At the lower corners of a notebook computer's lid the ends of the hinges would be open to view and to fingers; a cover is needed for each, 400,000 a year. It turns with the lid. Measured inward from the lid's side face along the hinge axis, the shaft's knurled head, 7 mm across, lies from 4 to 7 mm. A 1.5 mm steel arm with an eye 9.8 mm across follows, and then an 8 mm sleeve up to 12.5 mm. At 13.5 mm stands the fixed hinge foot.

The arm runs off sideways into the lid, whose edge is 7 mm from the axis. The lid's own rounded lower edge has a 6.5 mm radius, and the deck of the base lies 8 mm below the axis.

The shaft's head turns with the lid and is the only thing here to hold on to, so the cap presses onto it. A 6.9 mm bore grips the 7 mm knurl over 2.7 of its 3 mm, as the arm's pocket takes the last 0.3 mm, and no screw or clip shows. ABS gives enough for that fit and moulds cleanly.

Outside, the cap continues the lid's rounded edge at a 6.5 mm radius, which leaves 1.5 mm over the deck at every angle. Toward the lid it ends 6.9 mm from the axis, 0.1 mm short of the lid's edge. It is 12.5 mm long, so it hides arm and sleeve and still stays 1 mm off the fixed foot.

Inside it is 10.6 mm wide at its mouth, which leaves the arm's eye at least 0.3 mm on each side, and open toward the lid where the arm leaves. Walls are about 1.2 mm. If the pocket ended at the arm, the solid round the bore would be about 3 mm thick and would sink on the visible round face. So the pocket goes on to 1.5 mm from the outer face, round a ring 8.6 mm across at its root that leaves the bore a wall of 0.8 mm. Behind the head the ring is cored out to the same depth. Draft of 0.7 degrees lets it leave the mould.

The part in CadQuery (millimetres):

```python
"""Hinge cap. Pressed on the head of the shaft; z runs along the axis, from the outer face inward."""

import cadquery as cq

WALL = 1.5
LID_X = 139
NOTCH_Y = 7
KNUCKLE = 6.5
PANEL = (261, 199, 5)
ARM_X = PANEL[0] / 2
STEEL = 1.5
WASHER = 1
SLEEVE = 4
FOOT_X = ARM_X - SLEEVE - WASHER
HEAD_D = 7
HEAD_L = 3


def facing_out(z):
    """A workplane at height z that looks towards the outer face, with y kept."""
    return cq.Workplane(cq.Plane(origin=(0, 0, z), xDir=(-1, 0, 0), normal=(0, 0, -1)))


def outline(x, y0, y1, r):
    """A rectangle from -x to x, with its two corners at y0 rounded."""
    return (
        cq.Sketch()
        .polygon([(x, y1), (-x, y1), (-x, y0), (x, y0), (x, y1)])
        .vertices("<Y")
        .fillet(r)
    )


long, head = LID_X - FOOT_X - 1, LID_X - ARM_X - STEEL

body = (
    facing_out(long)
    .placeSketch(outline(KNUCKLE, -KNUCKLE, NOTCH_Y - 0.1, KNUCKLE - 0.1))
    .extrude(long, taper=0.7)
)
pocket = (
    facing_out(long)
    .placeSketch(outline(5.3, -5.3, NOTCH_Y + 1, 5.2))
    .extrude(long - WALL, taper=0.7)
)

# Stands in the pocket round the bore, and ends 0.3 short of the arm
ring = (
    cq.Workplane("XY", origin=(0, 0, WALL))
    .circle(8.6 / 2)
    .extrude(head - 0.3 - WALL, taper=0.7)
)

head_seat = facing_out(head).circle((HEAD_D - 0.1) / 2).extrude(HEAD_L + 0.1)
head_bore = facing_out(head).circle((HEAD_D - 0.5) / 2).extrude(head - WALL, taper=1)
recess = cq.Workplane("XY").circle(8.5 / 2).extrude(0.3)

result = body.cut(pocket.cut(ring)).cut(head_seat).cut(head_bore).cut(recess)
```
